The sliding rod of an electric leg ends in a hinge that carries a platform. This part links the two; distances are from the hinge pin's axis.

1. A Ø30 pin runs in two needle bearings, 37 mm outside and 18 mm wide. The fork's slot is 44.3 mm wide, with a 2 mm thrust washer on each side, and 39 mm deep beyond the pin.
2. The rod's end face lies at 91 mm. Rod and thread are Ø65 and M48 × 2 inside.
3. Shims of 0 to 2 mm go under the part, to set the rod's angle. They are Ø48 inside and Ø60 outside.
4. An M8 cup-point screw comes through the rod's wall, 8 mm from its end.
5. Overruns bring 63 kN push and 49 kN pull. The drive also twists the rod with up to 65 Nm.
6. 120 are made a year.

The thread must hold the drive's twist as well as the pull, so the joint is drawn up to 300 Nm, over four times the 65 Nm. That needs a strong stud and somewhere to hold it: the 40 mm flats that fit the fork run on to 80 mm from the pin, where a spanner grips them.

The part is turned and milled from toughened 42CrMo4 bar. Its Ø65 head leaves about 950 mm² beside the bearing bore, or 52 MPa at 49 kN. The neck narrows to Ø55 and seats on the shims.

The M48 stud is 42 mm long. Its first 14 mm are a plain Ø45 land, where the cup-point screw can bite at any angle and with any shim without harming the thread. There the pull gives 49,000 / 1,590 = 31 MPa.

CAD program (CadQuery, mm):

```python
"""Rod eye."""

import cadquery as cq

LEAD_IN = 0.5
EYE_W, EYE_D, EYE_END = 40, 65, 30
NEEDLE_D = 37
NEEDLE_SEAT = NEEDLE_D - 0.05  # the drawn cups hold by this press alone
ROD_NECK = 90
STUD_THREAD = 48
STUD_L = 42
LOCK_LAND = 14
NECK_D, ROD_FLAT_Z = 55, 80
EYE_NOSE = [(EYE_D - 25, -EYE_END), (EYE_D, 12.5 - EYE_END), (EYE_D, 20)]
ROD_EYE_OUT = [
    *EYE_NOSE,
    (NECK_D, ROD_NECK - 30),
    (NECK_D, ROD_NECK - 0.5),
    (NECK_D - 2 * 0.5, ROD_NECK),
    (STUD_THREAD, ROD_NECK),
    (STUD_THREAD, ROD_NECK + STUD_L - 1.5),
    (STUD_THREAD - 2 * 1.5, ROD_NECK + STUD_L),
]
STUD_RELIEF = (STUD_THREAD - 3, ROD_NECK, ROD_NECK + LOCK_LAND)


def through_bore(d, length):
    """A bore along x, with a lead-in at both mouths."""
    r, end = d / 2, length / 2
    return (
        cq.Workplane("XY")
        .polyline([
            (-end, 0),
            (-end, r + LEAD_IN),
            (-end + LEAD_IN, r),
            (end - LEAD_IN, r),
            (end, r + LEAD_IN),
            (end, 0),
        ])
        .close()
        .revolve(360, (0, 0, 0), (1, 0, 0))
    )


relief_d, relief_low, relief_high = STUD_RELIEF
relief = (
    cq.Workplane("XY", origin=(0, 0, relief_low))
    .circle(relief_d / 2 + 10)
    .circle(relief_d / 2)
    .extrude(relief_high - relief_low)
)

flats = (
    cq.Workplane("XY", origin=(0, 0, ROD_FLAT_Z))
    .pushPoints([(EYE_W, 0), (-EYE_W, 0)])
    .rect(EYE_W, 2 * EYE_D)
    .extrude(-ROD_NECK - EYE_END)
)

eye = (
    cq.Workplane("XZ")
    .polyline([(0, -EYE_END), *[(d / 2, z) for d, z in ROD_EYE_OUT], (0, ROD_NECK + STUD_L)])
    .close()
    .revolve(360, (0, 0, 0), (0, 1, 0))
    .cut(relief)
    .cut(flats)
    .cut(through_bore(NEEDLE_SEAT, EYE_W))
)

result = eye
```
